In a walking aid's hip unit a follower carries a roller against a cam and passes a spring's force to it. The datum is the roller's axis, with X away from the cam's pivot, which is 20 mm off at the lowest position. The roller is a 624 ball bearing, 13 mm across and 5 mm wide, with a 1 mm spacer on each side; its inner ring is pressed onto a 4 × 12 mm pin. The cam is 5 mm thick and reaches 23 mm from its pivot. The spring, 18 mm outside and 13 mm inside, bears at X = 9 mm; its axis is 1.5 mm to one side of the roller's middle plane. Guides leave a channel 24.4 mm wide and 12.4 mm high, centred on that plane. Travel is up to 8.2 mm at every step, under up to 210 N along X and 93 N sideways. Rain gets in, and 40,000 are needed yearly.

This part slides at every step in a channel that gets wet, so I mould it in acetal. At 24 × 12 mm it has 0.2 mm of play on each side.

A fork 7 mm wide takes the roller with its spacers and is open toward the pivot, so the cam's lobe can pass into it. Each cheek is 2.5 mm thick. The spring's force and the side thrust together make 230 N, so the pin bears on both with 230/(2 × 2.5 × 4) = 11.5 MPa. Its hole is 0.08 mm under size, so the pin starts tight, but acetal relaxes under a lasting press. What keeps the pin in is the roller's inner ring, which is pressed onto it and held between the cheeks by the spacers.

The 93 N of side thrust tries to cock the part. Two skids 2.5 mm thick therefore run back beside the spring to X = 24 mm, which lengthens the guide without lengthening the unit. A cross-shaped pilot reaches 6 mm into the spring; its ribs mould without a thick lump. The mould parts on the roller's middle plane, and a slide forms the fork.

The model, in CadQuery:

```python
"""Slider."""

import math

import cadquery as cq

WALL = 2.2
DRAFT = 1
CAM_Z = 1.5
CAM_T = 5
ROLLER_D = 13
ROLLER_PIN_D = 4
ROLLER_PIN_PRESS = 0.08
SPACER_T = 1
SLIDER_W, SLIDER_H, SLIDER_L, SKID_T, SPRING_FOOT = 24, 12, 24, 2.5, 9
SPIGOT_D, SPIGOT_L = 12, 6
FORK_GAP = CAM_T + 2 * SPACER_T


def slider_blank():
    """About the roller's axis; the spring's axis is X."""
    half, nose = SLIDER_W / 2, ROLLER_D / 2 - 1.5
    plan = (
        cq.Sketch()
        .polygon([(-nose, 4), (-nose, -4), (0, -half), (SLIDER_L, -half), (SLIDER_L, half), (0, half), (-nose, 4)])
        .vertices("not >X")
        .fillet(3)
        .reset()
    )
    part = (
        cq.Workplane("XY", origin=(0, 0, CAM_Z))
        .placeSketch(plan)
        .extrude(SLIDER_H / 2, both=True, taper=DRAFT * 0.6)
    )

    # the spring's room between the skids, wider toward the top and the bottom
    length, width = 2 * (SLIDER_L - SPRING_FOOT), SLIDER_W - 2 * SKID_T
    grow = SLIDER_H * math.tan(math.radians(DRAFT * 0.6))
    for height in (SLIDER_H / 2, -SLIDER_H / 2):
        room = (
            cq.Workplane("XY", origin=(SLIDER_L, 0, CAM_Z))
            .rect(length, width)
            .workplane(offset=height)
            .rect(length + grow, width + grow)
            .loft(ruled=True)
        )
        part = part.cut(room)

    for width, heights in ((SPIGOT_D - 0.4, (WALL / 2, -WALL / 2)), (WALL, (SPIGOT_D / 2 - CAM_Z, 0.2 - SLIDER_H / 2))):  # the spring's pilot, a cross
        for height in heights:
            pilot = (
                cq.Workplane("XY", origin=(SPRING_FOOT - 1 + (SPIGOT_L + 1) / 2, 0, CAM_Z))
                .rect(SPIGOT_L + 1, width)
                .extrude(height, taper=DRAFT * 0.6)
            )
            part = part.union(pilot)
    return part


def slider_fork():
    """The room for the roller and the cam's lobe, open toward the pivot."""
    reach = ROLLER_D / 2 + 0.5
    plan = (
        cq.Workplane("XY", origin=(0, 0, CAM_Z))
        .polyline([(-20, 20), (-20, -20), (3.5, -20), (3.5, 0.5 - SLIDER_W / 2 + SKID_T), (reach, -reach - 1), (reach, reach + 1),
                   (3.5, SLIDER_W / 2 - SKID_T - 0.5), (3.5, 20)])
        .close()
        .extrude(FORK_GAP, both=True)
    )
    near = FORK_GAP / 2
    far = near + 27 * math.tan(math.radians(DRAFT * 0.6))
    wedge = (
        cq.Workplane("XZ", origin=(0, 0, CAM_Z))
        .polyline([(reach, -near), (reach, near), (reach - 27, far), (reach - 27, -far)])
        .close()
        .extrude(25, both=True)
    )
    return plan.intersect(wedge)


pin_hole = cq.Workplane("XY").circle((ROLLER_PIN_D - ROLLER_PIN_PRESS) / 2).extrude(SLIDER_H, both=True)

result = slider_blank().cut(slider_fork()).cut(pin_hole)
```
